Design the fence that keeps two batteries from sliding about on the floor of their steel box. One shape should serve both the front and the rear side: two per machine, 300 a year.

Zero is midway between the batteries; x runs to the rear and y to the right.

- Each battery is 165 mm in x and 197 mm in y, with 12 mm between them. Each needs 2 mm of play all round.
- Box walls: front at x = -91, rear at x = +91, right at y = +205. The rear right corner has a 7.5 mm inside radius.
- On the left there is no wall near the battery.
- A cable opening in the floor spans x = -62 to +39 and y = -219 to -165. Keep out of it.

Each battery weighs 15.3 kg, and the batteries are lowered in from above.

The right wall already stops one battery, so the fence has to act along the sides, between the batteries and at the left end.

I cut it flat from 5 mm S355 and weld it to the floor. It is a strip 5 mm wide with two fingers, each 20 mm long. The middle finger is 8 mm wide and leaves 2 mm to each battery in the 12 mm gap. The end finger closes the left side. Weld it only at the middle finger's tip, along the end finger's left face and at the strip's right end, with 3 mm fillets. Along the strip there is no room for them: it has 2 mm to the batteries and 1.5 mm to the wall.

The fingers stop 64.5 mm from the centre line, which clears the cable opening by 2.5 mm. The strip's right end stops 14 mm short of the wall and so misses the rounded corner.

The plate is flat, so turned over it fits the other side. A low fence also lets the batteries drop straight in.

The part in CadQuery (millimetres):

```python
"""Battery rack. Lies along one side of the two batteries; its fingers reach beside and between them."""

import cadquery as cq

FLOOR_T = 5
BATTERY = (165, 197, 175)
BATTERY_GAP = 12
BATTERY_PLAY = 2
RACK_W = 5

edge, between, end = BATTERY[0] / 2 + BATTERY_PLAY, BATTERY_GAP / 2 - BATTERY_PLAY, BATTERY_GAP / 2 + BATTERY[1] + BATTERY_PLAY

result = (
    cq.Workplane("XY")
    .polyline([
        (edge + RACK_W, -end - RACK_W), (edge + RACK_W, end - 14), (edge, end - 14), (edge, between),
        (edge - 20, between), (edge - 20, -between), (edge, -between),
        (edge, -end), (edge - 20, -end), (edge - 20, -end - RACK_W),
    ])
    .close()
    .extrude(FLOOR_T)
)
```
